A roller bearing carries the non-drive end of a vacuum pump's shaft. It sits in an iron cover, and we need the piece that holds its outer ring still and keeps its grease in. The shaft ends inside, so nothing passes through.

Take the cover's outer face as zero:
- The bearing's outer ring is flush with it, 52 mm outside. Its bore at this face is 43.5 mm; the rollers and cage inside must turn freely.
- A disc on the shaft, 31 mm across, turns at 1,750 rpm and stands 4 mm out.
- The cover offers three M5 threads, evenly spaced on a 75 mm circle, 12 mm deep, in a hub 88 mm across.
- A plastic hood begins 14.5 mm out; screw heads must stay under it.

The bearing takes no thrust. Expect up to about 155 °C and dusty cooling air. The piece stays on the cover when a fitter draws that off. We build 3,000 pumps a year.

Everything here is round about one axis, so I turn the cap from cast iron and drill three 5.5 mm holes.

A raised land, 44 to 51 mm across, presses on the bearing's outer ring. The rim around it stands back 0.5 mm. Without that step the rim could meet the cover first and leave the ring loose.

Inside the land is a recess 44 mm across and 5.5 mm deep. It clears the rollers and cage, and leaves 1.5 mm in front of the turning disc. The closed floor is 3 mm thick and keeps the grease in.

The whole cap is 8.5 mm thick and 86 mm across, just inside the 88 mm hub. With button heads of 2.75 mm it stands 11.25 mm out, under the hood. An M5 x 16 screw then has 7.5 mm in the cover's thread, ample for a ring without thrust.

The part in OpenSCAD (millimetres):

```openscad
// Service cap. Clamps the roller bearing's outer ring, and shuts in its grease.

$fn = 180;

ROLLER_OD = 52;
CAP_D = 86;
CAP_CIRCLE = 75;
CAP_DRAW = 0.5;
SERVICE_CAP_T = 8.5;
SERVICE_RECESS_D = 44;
SERVICE_RECESS = 5.5;
CAP_SCREWS = 3;
CAP_SCREW_D = 5.5;
eps = 0.01;

// Places its children on a circle.
module ring_of(d, count, start = 0) {
    for (k = [0 : count - 1])
        rotate([0, 0, start + 360 * k / count])
            translate([d / 2, 0, 0])
                children();
}

// A half section (radius, z), revolved about Z.
module turned(profile) {
    rotate_extrude()
        polygon(profile);
}

module cap() {
    difference() {
        turned([
            [0, SERVICE_RECESS],
            [SERVICE_RECESS_D / 2, SERVICE_RECESS],
            [SERVICE_RECESS_D / 2, 0],
            [ROLLER_OD / 2 - 0.5, 0],
            [ROLLER_OD / 2 - 0.5, CAP_DRAW],
            [CAP_D / 2, CAP_DRAW],
            [CAP_D / 2, SERVICE_CAP_T],
            [0, SERVICE_CAP_T]
        ]);
        ring_of(CAP_CIRCLE, CAP_SCREWS)
            translate([0, 0, -eps])
                cylinder(d = CAP_SCREW_D, h = SERVICE_CAP_T + 2 * eps);
    }
}

cap();
```
